At each press of a dispenser's button this pawl drops into a rack and drives it, with 33 N at worst. It swings on a 2 mm pin in a slit 1.7 mm wide. From the pin's axis, with forward meaning toward the rack and down toward the nozzle: a spring 3 mm across pushes it forward with 1 N, 7.5 mm down. Until release it slides inside a sleeve whose wall is 4.5 mm forward, and must clear the rack. It must fall abruptly once past the sleeve's lower rim, and land about 9.1 mm below that rim. The glass-filled rack's teeth are 5 mm wide and 0.3 mm deep, their crests 6.5 mm forward. Fixed stop teeth, crests 7.3 mm forward, stand on both sides, from 3.85 to 6.05 mm off the middle; the pawl must catch them when the rack has run out. 20,000 a year.

A thin arm with a wide tooth would be awkward to mill, and glass-filled teeth would wear a soft edge. Metal injection moulding in 420 gives the shape; the eye is then drilled, the part hardened, and the tooth's face ground from stock left on it.

The arm is 1.5 mm thick to run in the slit. The tooth is 11.6 mm wide, so it covers the whole rack and nearly 2 mm of each row of stop teeth. On the rack, 33 N spreads over 5 × 0.3 mm, or 22 MPa.

A lobe, 4.45 mm forward of the pin, rides on the sleeve and holds the tooth's edge about 1 mm clear of the rack. The lobe's back is steep, falling away within 0.5 mm of travel, so the pawl drops at a defined place. From the lobe's crest, where that back begins, to the tooth's edge is 9.0 mm, which sets the landing point.

CAD program (CadQuery, mm):

```python
"""Pawl. Flat on XY, origin at its pivot; forward is -Y, down is -X. The lobe's steep back lets the wide tooth fall square into the rack."""

import cadquery as cq

PAWL_T = 1.5
PAWL_W = 11.6
EYE_R = 2.9
EYE_D = 2.1
PAWL_EDGE = [(EYE_R, EYE_R, 2.8), (-2, EYE_R, 2.5), (-4, 0, 0.8), (-17, 0, 1.5), (-17.7, -5.3, 0), (-15.7, -3.2, 0.8),
             (-11, -3.2, 0.8), (-10, -4.45, 0.5), (-8.68, -4.45, 0.3), (-8.18, -EYE_R, 0.5),
             (EYE_R, -EYE_R, 2.8)]  # x, y, radius
stock = 0

corners = [(x - stock * (k in (3, 4)), y - stock * (k == 4), r) for k, (x, y, r) in enumerate(PAWL_EDGE)]
points = [(x, y) for x, y, _ in corners]

edge = cq.Sketch().polygon(points + points[:1])
for x, y, r in corners:
    if r:
        edge = edge.vertices(cq.selectors.NearestToPointSelector((x, y, 0))).fillet(r).reset()
edge = edge.circle(EYE_D / 2 - stock, mode="s")

pawl = cq.Workplane("XY").placeSketch(edge).extrude(PAWL_T / 2, both=True)
tooth = (
    cq.Workplane("XY")
    .placeSketch(edge)
    .extrude(PAWL_W / 2, both=True)
    .intersect(
        cq.Workplane("XY", origin=(corners[5][0] - 4, -EYE_R + 0.5 - 4, -PAWL_W / 2))
        .box(4, 4, PAWL_W, centered=False)
    )
)

result = pawl.union(tooth)
```
